- Job: carries the servo motor of a robot joint beside its reducer, and lets the belt between them be tensioned.
- Datum: the reducer's axis, with x toward the motor.
- Four 10 mm posts with M5 screws stand at x ±39, y ±39, on the belt's side.
- Motor, on the other side: 60 mm square flange, 50 mm pilot, four M5 screws on a 70 mm circle at 45°. Its axis lies at x 74.4 and must move ±1.5 mm. Its screws pass through the plate into a steel nut plate, 62 mm square and 6.35 mm thick, which lies on the belt's side and moves with the motor.
- A fixed cable tube, 27.94 mm across, is bonded in on the datum axis.
- On the motor's side, a cable clamp takes one M3 screw at x −23, and a plug holder two M4 screws at y ±27. All three reach 5 mm into the plate.
- Loads: a 1.3 kg motor, 116 mm long, and 63 N of belt pull at 1.2 N m of motor torque.
- Dry, inside a closed housing.
- 24 a year.

The plate has to hold a light motor square and let it slide. Loads are small, so I mill it from 6061-T6, 6.35 mm thick. The clamp's and holder's screws reach 5 mm in, which gives the M4 threads 1.25 diameters of engagement and the M3 thread 1.7. That is enough for a plug holder and a cable clamp, with no inserts.

Motor pilot and screws sit in slots 3 mm longer than they are wide, which gives the ±1.5 mm of belt travel. The pilot slot is 50.2 mm wide, so it still guides the motor along x.

The outline is a band drawn round the four posts and the motor's flange, 155 × 94 mm. It leaves 8 mm round each post's centre and 4.8 mm beyond the outer screw slots. The tube's bore is 28.0 mm, which leaves 0.06 mm for retaining compound, and has a lead-in on the motor's side, from which the tube enters.

The model, in CadQuery:

```python
"""Large motor plate."""

import math
import cadquery as cq

LEAD = 0.5  # lead-in chamfers
CLEAR = 5.5  # clearance for M5 screws


def polar(r, degrees, a=0, b=0):
    return a + r * math.cos(math.radians(degrees)), b + r * math.sin(math.radians(degrees))


def circle_of(count, pcd, start=0, a=0, b=0):
    return [polar(pcd / 2, start + 360 * k / count, a, b) for k in range(count)]


def corners(da, db, a=0, b=0):
    return [(a + i * da, b + j * db) for i in (-1, 1) for j in (-1, 1)]


def hull(circles):
    """The band round circles (a, b, r), listed counter-clockwise."""
    normals = [
        math.degrees(math.atan2(d - b, c - a) - math.acos((r - s) / math.hypot(c - a, d - b)))
        for (a, b, r), (c, d, s) in zip(circles, circles[1:] + circles[:1])
    ]

    def rim(k, angle):
        a, b, r = circles[k]
        return polar(r, angle, a, b)

    band = cq.Workplane("XY").moveTo(*rim(-1, normals[-1]))
    for k, leave in enumerate(normals):
        enter = normals[k - 1]
        middle = enter + (leave - enter) % 360 / 2
        band = band.lineTo(*rim(k, enter)).threePointArc(rim(k, middle), rim(k, leave))
    return band.close()


# servo
SIDE, PILOT, PCD = 60, 50, 70

# stage
LARGE, SMALL, BELT = 60, 40, 300
POST_X, POST_Y, POST_D = 39, 39, 10
PLATE = 6.35
SLEEVE_D = 27.5
BELT_PITCH = 3
BELT_TRAVEL = 1.5
HARNESS_SCREW = (-23, 0)
HOLDER_SCREWS = [(0, -27), (0, 27)]


def belt_span():
    """The distance between the pulleys' axes that the belt's length gives."""
    large, small = (teeth * BELT_PITCH / math.pi for teeth in (LARGE, SMALL))
    rest = BELT - math.pi * (large + small) / 2
    return (rest + math.sqrt(rest ** 2 - 2 * (large - small) ** 2)) / 4


def stage_outline():
    edge, span, nose = POST_D / 2 + 3, belt_span(), SIDE / 2 - 2
    return hull([
        (-POST_X, -POST_Y, edge), (POST_X, -POST_Y, edge), (span + nose, -nose, 6),
        (span + nose, nose, 6), (POST_X, POST_Y, edge), (-POST_X, POST_Y, edge),
    ])


def motor_plate():
    span = belt_span()
    pilot = PILOT + 0.2
    screw = CLEAR + 0.5
    return (
        stage_outline().extrude(-PLATE)
        # sleeve bore, with its lead-in on the underside
        .pushPoints([(0, 0)]).circle((SLEEVE_D + 0.5) / 2).cutThruAll()
        .faces("<Z").edges(cq.selectors.RadiusNthSelector(-1)).chamfer(LEAD)
        # the slots in which a motor slides to tension its belt
        .pushPoints([(span, 0)]).slot2D(pilot + 2 * BELT_TRAVEL, pilot).cutThruAll()
        .pushPoints(circle_of(4, PCD, 45, span)).slot2D(screw + 2 * BELT_TRAVEL, screw).cutThruAll()
        # screw holes
        .pushPoints(corners(POST_X, POST_Y)).circle(CLEAR / 2).cutThruAll()
        .pushPoints([HARNESS_SCREW]).circle(3 / 2).cutThruAll()
        .pushPoints(HOLDER_SCREWS).circle(4 / 2).cutThruAll()
    )


result = motor_plate()
```
